This arm carries one rotor of a folding quadcopter. Distances run outward from the hinge axis, heights from the aircraft's soles.

- Hinge fork: faces at 32.0 and 50.3; 3.2 mm rivet on the axis.
- Hinge parts, loaded from above: 8.6 mm spring standing at 37.1; 8.8 mm sliding cam, its two 2 mm keys reaching 5 mm, 61.8° from the arm's line toward the hull side; 9.1 mm fixed cam, on which the arm turns.
- Hull stops meet the flanks 5.3 mm off the centre line.
- Motor at 122.7: 20 mm base at height 39.5, three M2 screws from below on a 14 mm circle, 24 mm bell turning above 44.5.
- Three 1.2 mm leads enter at the hinge, 33.4 to 36.1 high, through 120° of fold.
- A 1.1 mm cover closes the underside.
- Folded, it passes over a lug 34.9 high, 93 to 120 out, and nearer the hinge over the folded front arm, up to 31.9 high.
- Lift: 6 N.
- Mark it for a clockwise rotor.
- 50,000 a year.

The arm has to be a hinge housing, a wire duct and a motor mount at once, which at 50,000 a year suits one moulding. Glass-filled nylon, PA6-GF30, gives stiffness.

The body is a channel open below, so the core draws straight out and the leads are laid in before the cover goes on. Side walls are 1.2 mm. Just outside the root the closed section is 10.6 x 19.7 mm, and 6 N at 107 mm gives about 2 MPa there, so moulding sets the wall, not strength.

The root is a 13 mm barrel with a 9.2 mm bore for the cams and two 2.35 mm keyways. A notch round its foot lets the leads swing through the fold.

Between 85 and 89 mm out the finished underside, cover included, steps up from 32.3 to 35.5, which clears the lug by 0.6 mm. The 25.2 mm motor cup ends at 44.2, just under the turning bell. A shallow groove on top, 4.5 x 1 mm, marks the clockwise rotor.

CAD program (CadQuery, mm):

```python
"""Rear arm starboard."""

import math
import cadquery as cq

WALL = 1.3
DRAFT = 0.75
SHUT_OFF = 4  # the lean of edges along which the halves of a mould shut on each other
REAR_PIVOT, REAR_ROTOR = (48.5, 40), (109.5, 146.5)
REAR_ROOT, ROOT_HEIGHT, BARREL = 32.3, 17.8, 13
CAM_BORE = 9.2
CAM_KEY = 2
CAM_KEY_REACH = 5
CAM_TOOTH = 2.3
CAM_CREST = 1.5
CAM_REST = 58
CAM_LEADS, CAM_KNEE = (0.02, 0.08), (22.5, 27.5)
KNEE_FALL = CAM_LEADS[0] * (sum(CAM_KNEE) / 2 - CAM_CREST)
CAM_TRAVEL = 2 * KNEE_FALL + CAM_LEADS[1] * (CAM_REST - sum(CAM_KNEE))
SPRING_FLOOR, CAM_VALLEY, SLIDER_DISC = 4.8, 16.8, 1
SLIDER_FOOT = CAM_VALLEY - 2 * CAM_TOOTH + CAM_TRAVEL - SLIDER_DISC
RIVET = 3.2
COLLAR = 5
WIRE_WAY = (1.1, 3.8)
ARM_HALF, ARM_WALL, ARM_FLOOR, ARM_EDGE = 5.3, 1.2, 1.1, 1.7
REAR_ARM = math.dist(REAR_PIVOT, REAR_ROTOR)
# Along the arm: x, half width, foot, top
REAR_ROWS = [
    (0, ARM_HALF, REAR_ROOT, 50),
    (12, ARM_HALF, REAR_ROOT, 50),
    (16, ARM_HALF, REAR_ROOT, 52),
    (85, 5.4, REAR_ROOT, 50),
    (89, 5.5, 35.5, 49.8),
    (103, 6, 35.5, 49),
    (108, 6.8, 35.5, 48.5),
    (REAR_ARM - 12.4, 7.4, 35.5, 44),
    (REAR_ARM - 9, 8.4, 35.5, 44),
]
CUP, CUP_RIM, CUP_DEPTH, CUP_FLOOR = 25.2, 4.7, 4, 1.5  # diameter; rim above and underside below the motor's seat; thickness of the floor
REAR_SEAT = 39.5
DASH_X, DASH = 101, (4.5, 1, 0.3)  # a groove on top of the arms whose rotors turn clockwise
MOTOR_CIRCLE = 14
CENTRE = [(0, 0)]
M2_CLEAR = 2.2


def leaning(height):
    """How far a shut-off stands back over that height."""
    return height * math.tan(math.radians(SHUT_OFF))


def ring_of(radius, angles, u=0, v=0):
    return [(u + radius * math.cos(math.radians(a)), v + radius * math.sin(math.radians(a))) for a in angles]


def level(z):
    return cq.Workplane("XY", origin=(0, 0, z))


def posts(places, d, z0, z1, draft=DRAFT):
    """Round bosses of diameter d at z0; they narrow on the way to z1."""
    length = abs(z1 - z0)
    end = d / 2 - length * math.tan(math.radians(draft))
    way = cq.Vector(0, 0, 1 if z1 > z0 else -1)
    cones = [cq.Solid.makeCone(d / 2, end, length, cq.Vector(x, y, z0), way) for x, y in places]
    return cq.Workplane(obj=cq.Compound.makeCompound(cones))


def section(x, half, low, lean, top, radius):
    """A cross section of the arm, open corners below and round ones on top."""
    corner, slope = half - lean, math.atan2(lean, top - low)
    run = radius * math.tan((math.pi / 2 - slope) / 2)
    middle = (math.pi / 2 + slope) / 2
    u0, v0 = corner + run * math.sin(slope), top - run * math.cos(slope)
    u1, v1 = corner - run + radius * math.cos(middle), top - radius + radius * math.sin(middle)
    u2 = corner - run
    return (
        cq.Workplane("YZ", origin=(x, 0, 0))
        .moveTo(half, low)
        .lineTo(u0, v0)
        .threePointArc((u1, v1), (u2, top))
        .lineTo(-u2, top)
        .threePointArc((-u1, v1), (-u0, v0))
        .lineTo(-half, low)
        .close()
        .val()
    )


def arm_loft(rows, kind):
    """The arm's "skin" or the "room" inside it."""
    sections = []
    for x, half, foot, top in rows:
        lean = (top - foot) * math.tan(math.radians(DRAFT))
        if kind == "skin":
            sections.append(section(x, half, foot + ARM_FLOOR, lean, top, ARM_EDGE))
        else:
            sections.append(section(x, half - ARM_WALL, foot, lean, top - WALL, 0.6))
    return cq.Workplane(obj=cq.Solid.makeLoft(sections, True))


# The crests of the sliding cam, from the arm's axis
HEADING = math.degrees(math.atan2(REAR_ROTOR[1] - REAR_PIVOT[1], REAR_ROTOR[0] - REAR_PIVOT[0]))
CAM_HEADING = 90 - CAM_REST - HEADING

REAR_END, REAR_RIM = REAR_ROWS[-1][0], REAR_ROWS[-1][2] + ARM_FLOOR
PAST_REAR_COVER = [
    (REAR_END + leaning(ARM_FLOOR), REAR_RIM - ARM_FLOOR),
    (REAR_END + 40, REAR_RIM - ARM_FLOOR),
    (REAR_END + 40, REAR_RIM + 20),
    (REAR_END - leaning(20), REAR_RIM + 20),
]


def arm_room():
    """The channel for the wires, open below. It stops short of the cam's tube, and runs on under it."""
    rows, root = REAR_ROWS, REAR_ROOT
    last = [(*rows[-2][:3], REAR_SEAT + 3.8), (REAR_END + 0.1, *rows[-1][1:3], REAR_SEAT + 3.8)]
    room = arm_loft([(BARREL / 2, *rows[0][1:]), *rows[1:-2], *last], "room")
    room = room.cut(
        cq.Workplane("XZ")
        .polyline([(0, root), (BARREL / 2, root), (BARREL / 2 + 0.3, root + 21), (0, root + 21)])
        .close()
        .extrude(9, both=True)
    )
    room = room.union(
        level(root)
        .center((BARREL / 2 + 1) / 2, 0)
        .rect(BARREL / 2 + 1, 2 * (ARM_HALF - 1.25))
        .extrude(WIRE_WAY[1], taper=DRAFT)
    )
    room = room.union(posts(CENTRE, BARREL - 2.3, root, root + WIRE_WAY[1]))
    # The notch where the wires leave, wide enough for the whole fold
    notch = (
        level(root + ARM_FLOOR)
        .polyline([(0, 0), *ring_of(9, (64, 110, 160, 200, 238))])
        .close()
        .offset2D(leaning(WIRE_WAY[1] - ARM_FLOOR), "intersection")
        .extrude(WIRE_WAY[1] - ARM_FLOOR, taper=SHUT_OFF)
    )
    room = room.union(notch)
    return room.cut(cq.Workplane("XZ").polyline(PAST_REAR_COVER).close().extrude(10, both=True))


def make_rear_arm_starboard():
    rows, root, length, seat = REAR_ROWS, REAR_ROOT, REAR_ARM, REAR_SEAT
    motor, screws, floor = [(length, 0)], ring_of(MOTOR_CIRCLE / 2, (0, 120, 240), length), seat - CUP_DEPTH

    part = (
        arm_loft(rows, "skin")
        .union(posts(CENTRE, BARREL, root + ARM_FLOOR, root + ROOT_HEIGHT))
        .union(posts(motor, CUP, floor, seat + CUP_RIM))
        .cut(posts(motor, CUP - 2 * ARM_WALL - 0.3, seat + CUP_RIM + 5, floor + CUP_FLOOR))
        .union(posts(screws, 6.6, floor + 0.5, seat))
    )
    part = part.cut(
        cq.Workplane("XZ")
        .polyline([(length - 14, floor), PAST_REAR_COVER[0], (REAR_END, REAR_RIM), (length - 14, REAR_RIM)])
        .close()
        .extrude(10, both=True)
    )
    part = part.cut(arm_room())
    part = part.cut(posts(screws, 4.6, floor - 0.01, seat - 1.5))
    part = part.cut(level(floor).pushPoints(screws).circle(M2_CLEAR / 2).extrude(CUP_DEPTH + 1))

    # The cam's tube, with two keyways. Its mouth runs on the fixed cam, and the collar below on the rivet
    part = part.union(posts(CENTRE, COLLAR, root + WIRE_WAY[1] + 0.2, root + ARM_FLOOR))
    part = part.cut(posts(CENTRE, CAM_BORE, root + ROOT_HEIGHT + 0.1, root + SPRING_FLOOR, draft=0.6))
    key_depth = ROOT_HEIGHT + 1 - (SLIDER_FOOT - CAM_TRAVEL - 0.6)
    part = part.cut(
        level(root + ROOT_HEIGHT + 1)
        .transformed(rotate=(0, 0, CAM_HEADING))
        .rect(CAM_KEY + 0.35, 2 * CAM_KEY_REACH + 0.4)
        .extrude(-key_depth, taper=DRAFT)
    )
    part = part.cut(level(root).circle((RIVET + 0.1) / 2).extrude(SPRING_FLOOR + 1))

    top = next(a[3] + (b[3] - a[3]) * (DASH_X - a[0]) / (b[0] - a[0]) for a, b in zip(rows, rows[1:]) if a[0] <= DASH_X < b[0])
    dash = (
        level(top - DASH[2])
        .center(DASH_X, 0)
        .rect(*DASH[:2])
        .extrude(DASH[2] + 0.5)
        .edges("|Z")
        .fillet(0.45)
    )
    return part.cut(dash)


result = make_rear_arm_starboard()
```
